Please design the foot of a lift mast, 700 mm wide, that stands on a concrete floor.

Take the floor and the mast's left outer face as datum. Two upright channels, 80 mm deep front to back, 45 mm wide and 8 mm thick, meet it at the ends, with their feet cut at 45°. In the middle, at 350 mm, a 60 × 40 mm post carries the hydraulic cylinder; its foot is 8 mm above the floor. It pushes down with up to 16.2 kN, while the lifting chains pull each upright up with 4.1 kN.

At its lowest, the platform's rollers push the mast toward the wall with up to 17 kN, close to the floor. M12 floor anchors must take this. The platform comes down to 49 mm above the floor, right over this piece. We need 300 a year, for dry indoor use.

The post's thrust should go straight into the floor, so the member is a channel lying on its web with the flanges up. Using the uprights' section, 80 × 45 × 8 mm, lets 45° mitres close both corners, and its 45 mm height passes 4 mm under the platform.

The uprights try to lift the ends while the post holds the middle down. Leaving out any help from the anchors, 4.1 kN at about 305 mm from the post's side gives 1.25 kNm. That is about 165 MPa at the flange tips, so I take S355.

The bar is sawn to 700 mm with a mitre at each end. Two 14 mm holes for M12 anchors are drilled in a jig on the web's centreline, 120 and 580 mm from the left, well clear of post and uprights. It is painted after welding.

The model, in OpenSCAD:

```openscad
// Bottom member. y points up from the floor; z runs along the member from the mast's left outer face.

$fn = 96;

MAST_W = 700;
RAIL_D = 80;
RAIL_W = 45;
RAIL_T = 8;
RAIL_X = MAST_W / 2;
TAB_X = 230;
TAB_HOLE = 14;
FLOOR_HOLES = [for (s = [-1, 1]) [0, RAIL_X + s * TAB_X]]; // M12 floor anchors take the lower rollers' thrust

eps = 0.01;

// side view, mitred at both ends
module body() {
    rotate([90, 0, 90])
        linear_extrude(RAIL_D, center = true)
            polygon([[0, 0], [RAIL_W, RAIL_W], [RAIL_W, MAST_W - RAIL_W], [0, MAST_W]]);
}

module channel() {
    translate([-RAIL_D / 2 + RAIL_T, RAIL_T, 0])
        cube([RAIL_D - 2 * RAIL_T, RAIL_W, MAST_W]);
}

module holes() {
    for (p = FLOOR_HOLES)
        translate([p[0], -eps, p[1]])
            rotate([-90, 0, 0])
                cylinder(d = TAB_HOLE, h = RAIL_T + 2 * eps);
}

difference() {
    body();
    channel();
    holes();
}
```
